A robot's drilling tool needs a body between the arm's force sensor and the lid that carries motor and spindle. Heights start at the sensor's face, which has four M6 threads, 8 mm deep, on a 50 mm circle. The lid is 80 mm across and seats at 94 mm; it has a 64 mm spigot 2 mm long and four M3 screws on a 72 mm circle, 45° from the sensor's. From it hangs a motor 42 mm across, down to 16 mm. The motor's 4.5 mm cable leaves sideways at 22 mm through a grommet for an 8 mm hole. Drilling pushes with 50 N and twists with up to 1.5 N·m. The part may weigh 0.7 kg. We build 600 a year.

The loads are small, so the neighbours' screws set the sizes. At this volume a cup turned from aluminium 6061-T6 bar needs no tooling of its own, and its seats come out square to each other. It is painted black.

Outside it is 80 mm across, flush with the lid. The 64 mm bore takes the lid's spigot and leaves an 8 mm wall, which the M3 threads need: 2.5 mm of metal remains on either side of them. They are 8 mm deep.

The floor is 6 mm thick. M6 × 12 screws go through it and 6 mm into the sensor. Their heads end at 12 mm, 4 mm below the motor, and are tightened through the open top before the lid goes on.

An 8 mm cross hole at 22 mm takes the grommet. The weight is π × (40² × 94 − 32² × 88) × 2.7 × 10⁻⁶ = 0.51 kg.

The part in OpenSCAD (millimetres):

```openscad
// Drill housing.

$fn = 96;
eps = 0.01;

// Tool flange, ISO 9409-1-50-4-M6
pitch_r = 25;
clearance = 6.6;  // M6

// Drill
d = 80;
length = 104;
lid = 10;
lid_r = 36;
lead_z = 22;
grommet_hole = 8;

top = length - lid;
bore_r = lid_r - 4;
floor_z = 6;
foot_chamfer = 2;
rim_chamfer = 0.5;
lid_screw = [3, 8];  // diameter, depth

module drill_housing_profile() {
    polygon([
        [0, 0],
        [d / 2 - foot_chamfer, 0],
        [d / 2, foot_chamfer],
        [d / 2, top - rim_chamfer],
        [d / 2 - rim_chamfer, top],
        [bore_r + rim_chamfer, top],
        [bore_r, top - rim_chamfer],
        [bore_r, floor_z],
        [0, floor_z]
    ]);
}

// Places its children evenly on a circle.
module around(r, count, first = 0) {
    for (k = [0 : count - 1])
        rotate([0, 0, first + 360 * k / count])
            translate([r, 0, 0])
                children();
}

difference() {
    rotate_extrude($fn = 192)
        drill_housing_profile();

    // tool screws
    around(pitch_r, 4)
        translate([0, 0, -eps])
            cylinder(d = clearance, h = floor_z + 2 * eps);

    // lid screws
    around(lid_r, 4, 45)
        translate([0, 0, top - lid_screw[1]])
            cylinder(d = lid_screw[0], h = lid_screw[1] + eps);

    // grommet
    translate([0, 45, lead_z])
        rotate([90, 0, 0])
            cylinder(d = grommet_hole, h = 20);
}
```
